When a pool cleaner is lifted out, water must run from its dirt tray by itself; while the pump sucks, with up to 0.05 bar, the same holes must be shut. The tray's floor is 3 mm thick and 10 mm above the ground, with a 4 mm hole in the middle of six 6.5 mm drain holes on a 9 mm radius, and a gauze on its upper face leaves a 6.5 mm opening at the centre. The water is chlorinated and sandy, and 80,000 a year are called for.

About 40 mm of water has to open the valve, which is only 0.4 kPa, so it must be very limp. A silicone disc under the floor does this without a hinge or spring: the water's weight bends it down, and suction draws it flat again.

The disc is 1 mm thick and 30 mm across. The drain holes end about 12.3 mm from the centre, so the disc laps them by 2.7 mm. That is enough to seal and small enough to peel open.

A peg moulded on the disc holds it. It is 3.9 mm thick and 3 mm long up to a barb, to match the floor. The barb is 5.5 mm across, too large to slip back through the 4 mm hole but clear of the gauze. Its tip narrows from 5.5 to 2.5 mm over 3 mm. Alone it would be too short to pull through by hand: it jams in the 4 mm hole with its end still 1.5 mm below the floor's upper face, where no fingers can grip it. So the tip runs on in a tail 2.5 mm thick and 15 mm long, of which 13.5 mm then stands above the floor to pull on. The tail is cut off once the barb is through. Silicone is soft enough to strip the barb from a simple two-part mould.

The part in FreeCAD (millimetres):

```python
"""Drain valve."""

import FreeCAD as App
import Part
from FreeCAD import Vector

TRAY_WALL = 3
RUBBER_PEG_D = 4
DRAIN_D = 30
VALVE_T = 1
PEG_TAIL_L = 15  # to pull the peg through by; it is cut off once the barb is through


def rubber_peg():
    """It is pulled through the tray's floor by its tail, and its barb holds behind it."""
    r = RUBBER_PEG_D / 2 - 0.05
    shank = Part.makeCylinder(r, TRAY_WALL)
    rim = Part.makeCylinder(r + 0.8, 0.5, Vector(0, 0, TRAY_WALL))
    barb = Part.makeCone(r + 0.8, r - 0.7, 3, Vector(0, 0, TRAY_WALL + 0.5))
    tail = Part.makeCylinder(r - 0.7, PEG_TAIL_L, Vector(0, 0, TRAY_WALL + 3.5))
    return shank.multiFuse([rim, barb, tail])


valve = Part.makeCylinder(DRAIN_D / 2, VALVE_T, Vector(0, 0, -VALVE_T))
valve = valve.fuse(rubber_peg()).removeSplitter()

result = valve
Part.show(result)
```
